The front of a hand-tilted camera housing holds the camera module and shares the pivots with a rear half that meets it at y = 0. From the ball's centre, x along the tilt axis, z up and the lens toward -y, fixed cheeks at x = ±16.2 carry 4 mm trunnions reaching in to 13.9 with 4 x 1 mm O-rings, and 2.4 mm lugs 9.8 mm above them reaching in to 14.9, which must stop the lens at 6 degrees up and press with 17 N there. The 17 mm square module has its board's front at y = -8.5 and holes for 1.4 mm screws at (6.5, 6.5) and (-6.5, -6.5); a lens ring needs a seat 17.3 mm wide at y = -16.7 and an 11.1 mm hole. Screws of 1.4 mm come through the rear half at (6, -11) and (-6, 11), from 3.2 mm recesses 0.8 mm deep, and everything must turn within a 21.5 mm radius; 100,000 a year.

A half ball of 20 mm radius stays inside the allowed space at every tilt. It is injection moulded in ABS with a 0.9 mm wall.

The joint runs through the tilt axis, so each trunnion bearing is a half-round in the rim and draws straight out of the mould. So do the O-ring seats, 5.6 mm across, which squeeze the cord by a fifth. The lug's slot starts at the joint, and its flat end stops the lug's centre 6 degrees into this half. There the round lug touches the 0.9 mm wall on a line. ABS yields at about 40 MPa, so the lug beds in until it bears on a strip 17 / (40 x 0.9) = 0.47 mm wide. That dent is 0.47 x 0.47 / (8 x 1.2) = 0.02 mm deep and shifts the stop by 0.1 degrees, so the stop holds.

Two bosses carry the module at y = -8.5. Two more take the closing screws and run on 0.8 mm past the joint as 3.06 mm spigots, which locate the rear half. The front is cut flat at y = -17.7, with a sunk seat for the ring.

CAD program (CadQuery, mm):

```python
"""Ball front."""

import math
import cadquery as cq

WALL = 0.9
DRAFT = 1.0  # degrees, on bosses, ribs and pins
GLUE_PLAY = 0.1
SMALL_PILOT = 1.1
SMALL_BOSS = 3.1
BALL_R = 20
BALL_FLAT = 16
BALL_TILT = 6
BEZEL_D = 17
BEZEL_FACE = 17.7
BEZEL_RIM = 1
BEZEL_SLEEVE = 11
TRUNNION_D, TRUNNION_END = 4, 13.9
LUG_RADIUS, TILT_LUG_D, TILT_LUG_END, LUG_PLAY = 9.8, 2.4, 14.9, 0.2  # a lug on each cheek runs in a slot of the ball: 0.34 N m at a stop is 17 N on each
RING_SEAT_D = 5.6
RING_SEAT_DEPTH = 1.05
BALL_SCREWS, MODULE_SCREWS = [(6, -11), (-6, 11)], [(6.5, 6.5), (-6.5, -6.5)]  # x and z
MODULE_Y = -8.5
SPIGOT = 0.8


def tan(degrees):
    return math.tan(math.radians(degrees))


def ball_post(x, z, root, tip, d, draft=DRAFT):
    """A round boss or pin along y, d across at its tip and drafted toward its root."""
    height = abs(tip - root)
    start, along = cq.Vector(x, root, z), cq.Vector(0, tip - root, 0)
    if not draft:
        return cq.Solid.makeCylinder(d / 2, height, start, along)
    return cq.Solid.makeCone(d / 2 + height * tan(draft), d / 2, height, start, along)


def make_ball(wall):
    """The solid front half of the ball; with a wall, the room inside."""
    radius = BALL_R - wall
    flat = BALL_FLAT - wall
    front = (BEZEL_RIM + wall if wall else 0) - BEZEL_FACE
    wide, narrow = flat + tan(DRAFT), flat + front * tan(DRAFT)
    flats = (
        cq.Workplane("XY")
        .polyline([(wide, 1), (-wide, 1), (-narrow, front), (narrow, front)])
        .close()
        .extrude(BALL_R + 1, both=True)
    )
    return (
        cq.Workplane("XY")
        .lineTo(radius, 0)
        .radiusArc((0, -radius), radius)
        .close()
        .revolve(360, (0, 0, 0), (0, 1, 0))
        .intersect(flats)
    )


def tilt_slots():
    """The way of the cheeks' lugs through the flats, open toward the seam; its far end is a stop of the tilt."""
    last = math.radians(BALL_TILT)
    out, on = cq.Vector(math.sin(last), math.cos(last)), cq.Vector(math.cos(last), -math.sin(last))
    reach, stop = TILT_LUG_D / 2 + LUG_PLAY, on * (TILT_LUG_D / 2 + 0.01)
    far = out * math.sqrt((LUG_RADIUS + reach) ** 2 - stop.Length ** 2) + stop
    near = out * (LUG_RADIUS - reach) + stop
    slot = (
        cq.Workplane("YZ", origin=(TILT_LUG_END - 0.3, 0, 0))
        .moveTo(0, LUG_RADIUS + reach)
        .radiusArc((-far.x, far.y), -(LUG_RADIUS + reach))
        .lineTo(-near.x, near.y)
        .lineTo(0, near.y - near.x * tan(DRAFT))
        .close()
        .extrude(BALL_FLAT + 0.5 - TILT_LUG_END)
    )
    return [slot, slot.mirror("YZ")]


# the room inside, less the screw bosses and the trunnion seats
hollow = make_ball(WALL)
for x, z in BALL_SCREWS:
    hollow = hollow.cut(cq.Workplane(obj=ball_post(x, z, -BALL_R, 0, SMALL_BOSS)))
for x, z in MODULE_SCREWS:
    hollow = hollow.cut(cq.Workplane(obj=ball_post(x, z, -BALL_R, MODULE_Y, SMALL_BOSS)))

grow = BALL_R * tan(0.6)
seat_in, seat_out = TRUNNION_END, BALL_FLAT - 0.5
for side in (1, -1):
    seat = (
        cq.Workplane("ZX", origin=(side * (seat_in + seat_out) / 2, -BALL_R, 0))
        .rect(2 * 3.8 + 2 * grow, seat_out - seat_in + 2 * grow)
        .extrude(BALL_R, taper=0.6)
    )
    hollow = hollow.cut(seat)

half = make_ball(0).cut(hollow)

# tilt slots, trunnion bore and ring seats
for slot in tilt_slots():
    half = half.cut(slot)
half = half.cut(cq.Workplane("YZ").circle(TRUNNION_D / 2 + 0.1).extrude(BALL_FLAT + 1, both=True))
for side in (1, -1):
    half = half.cut(
        cq.Workplane("YZ", origin=(side * BALL_FLAT, 0, 0))
        .circle(RING_SEAT_D / 2)
        .extrude(RING_SEAT_DEPTH, both=True)
    )

# bezel window
half = half.cut(cq.Workplane(obj=ball_post(0, 0, -BALL_R, BEZEL_RIM - BEZEL_FACE, BEZEL_D + 0.3, 8)))
half = half.cut(cq.Workplane(obj=ball_post(0, 0, -BALL_R, 1.5 + WALL - BEZEL_FACE, BEZEL_SLEEVE + GLUE_PLAY, 0)))

# The front half's bosses run on into the rear half, and locate it.
for x, z in BALL_SCREWS:
    half = half.union(cq.Workplane(obj=ball_post(x, z, 0, SPIGOT, SMALL_BOSS - 0.04)))
    half = half.cut(cq.Workplane(obj=ball_post(x, z, SPIGOT, -5, SMALL_PILOT, 0)))
for x, z in MODULE_SCREWS:
    half = half.cut(cq.Workplane(obj=ball_post(x, z, MODULE_Y, MODULE_Y - 4, SMALL_PILOT, 0)))

result = half
```
